A light plunger for a clutch master cylinder: 300,000 a year. Zero is its nose, plus toward the pedal.

- It is 19.05 mm across and slides 30 mm through two fixed rubber lip seals, between ribs at 19.25 mm.
- At rest the pressure seal's lip edge lies at 2 mm. Fluid must pass then, and be shut off within 3 mm of travel. The second seal lies from 11.1 to 15.1 mm at rest, and what is behind it stays dry.
- A 10.5 mm steel ball pushes with 1140 N, its centre at 44 mm.
- Two half shells, together 13.96 mm across, surround the ball from 36.5 mm. Each has a barb 2.4 mm wide that reaches 7.6 mm from the axis and catches at 47.6 mm. Their collar starts at 51.5 mm. A 980 N pull spreads them.
- A return spring, 12.2 mm across, 57 mm long at rest, stands 30 mm ahead of the nose.

DOT 4 at 40 bar, 120 °C. Our grinders take metal only.

Steel would weigh about 70 g against 13 g in phenolic, and nylon that swells by 1% would use up 0.19 mm of the 0.2 mm of play. So the piston is pressed in phenolic. The sealing face is then fine-turned, tumbled and polished, which removes any seam that the lips would feel.

Phenolic is brittle, so nothing here flexes. The ball bears in a dish on a solid anvil, over a web 9 mm thick. The spring's hollow, 27 mm deep, ends in a 1 mm corner radius.

Six grooves run from the nose to 4.2 mm and bridge the lip at rest. After about 2 mm of travel they are past it. Their 45 degree flanks and ends spare the rubber.

Two windows near the tail take the barbs, with 0.3 mm of play beyond the catch. A chamfered nose leads the piston through the seals.

CAD program (CadQuery, mm):

```python
"""Piston."""

from math import radians, tan
import cadquery as cq

DRAFT = 0.6
SLOPE = tan(radians(DRAFT))
PISTON_D = 19.05
SEAL_H = 4
KNOB_H = 0.7
KNOB_SQUEEZE = 0.2
SEAL_Z = -3.5
SEAT_Z = SEAL_Z - SEAL_H - KNOB_H + KNOB_SQUEEZE
NOSE_Z = SEAT_Z - 1.5
STOP_Z = 45.5
BALL_D = 10.5
BALL_Z = 34.5
SHELL_COLLAR_T = 3.5
SHELL_D = 14.2
SHELL_GAP = 0.5  # end play of the shells in the piston: at rest the spring clamps the ball between piston and shells
PISTON_L = STOP_Z - SHELL_COLLAR_T - SHELL_GAP - NOSE_Z
SKIRT_L, ANVIL_D, ANVIL_H, DISH_R = 7.5, 10, 4.5, 5.35
CATCH_Z = 3.6
CATCH_PLAY = 0.3
WINDOW_W, WINDOW_L, TAIL_L, LEAD_IN = 3.8, 2.8, 5.5, (0.6, 1.4)
HOLLOW_D, HOLLOW_L, HOLLOW_R = 12.8, 27, 1
GROOVES, GROOVE_W, GROOVE_DEPTH, GROOVE_L, GROOVE_FLANK = 6, 1, 1, 4.2, 45


def section(*points):
    """Half section through the axis, from (radius, z) or (radius, z, corner radius)."""
    outline = cq.Wire.makePolygon([cq.Vector(p[0], p[1], 0) for p in points], close=True)
    sketch = cq.Sketch().face(outline)
    for r, z, corner in [p for p in points if len(p) == 3]:
        sketch = sketch.vertices(cq.selectors.NearestToPointSelector((r, z, 0))).fillet(corner).reset()
    return sketch


def piston_windows():
    """Two windows for the shells' barbs, in the dry end that never reaches the seals."""
    z = BALL_Z - NOSE_Z + CATCH_Z + CATCH_PLAY - WINDOW_L / 2
    return (
        cq.Workplane("XZ", origin=(0, -(SHELL_D / 2 - 1), z))
        .placeSketch(cq.Sketch().rect(WINDOW_W, WINDOW_L).vertices().fillet(0.7))
        .extrude(PISTON_D / 2, taper=-1)
        .mirror("XZ", union=True)
    )


def piston(*skin):
    """Piston with its nose on z = 0; skin: its sealing face. The ball bears in the dish of a solid anvil."""
    r, ball = PISTON_D / 2, BALL_Z - NOSE_Z
    floor = ball - SKIRT_L - SHELL_GAP
    profile = section(
        (0, HOLLOW_L),
        (HOLLOW_D / 2, HOLLOW_L, HOLLOW_R),
        (HOLLOW_D / 2 + HOLLOW_L * SLOPE, 0, 0.8),
        (r - LEAD_IN[0], 0, 0.4),
        *skin,
        (r, PISTON_L - TAIL_L),
        (r - TAIL_L * tan(radians(1)), PISTON_L),
        (SHELL_D / 2 + 0.6, PISTON_L),
        (SHELL_D / 2, PISTON_L - 0.8),
        (SHELL_D / 2 - (PISTON_L - floor) * SLOPE, floor, 0.5),
        (ANVIL_D / 2 + 0.1, floor, 0.5),
        (ANVIL_D / 2, floor + ANVIL_H),
        (0, floor + ANVIL_H),
    )
    dish = cq.Workplane("XY", origin=(0, 0, ball + DISH_R - BALL_D / 2)).sphere(DISH_R)
    part = (
        cq.Workplane("XZ")
        .placeSketch(profile)
        .revolve(360, (0, 0, 0), (0, 1, 0))
        .cut(dish)
        .cut(piston_windows())
    )
    # refill grooves bridge the primary lip at rest; their flanks and ends are ramps, and tumbling rounds the edges
    groove = (
        cq.Workplane("YZ", origin=(r - GROOVE_DEPTH - 0.1, 0, 0))
        .transformed(rotate=(1.5, 0, 0))
        .slot2D(2 * (GROOVE_L - GROOVE_DEPTH * tan(radians(GROOVE_FLANK))), GROOVE_W, 90)
        .extrude(2 * GROOVE_DEPTH, taper=-GROOVE_FLANK)
    )
    for i in range(GROOVES):
        part = part.cut(groove.rotate((0, 0, 0), (0, 0, 1), i * 360 / GROOVES))
    return part


result = piston((PISTON_D / 2, LEAD_IN[1]))
```
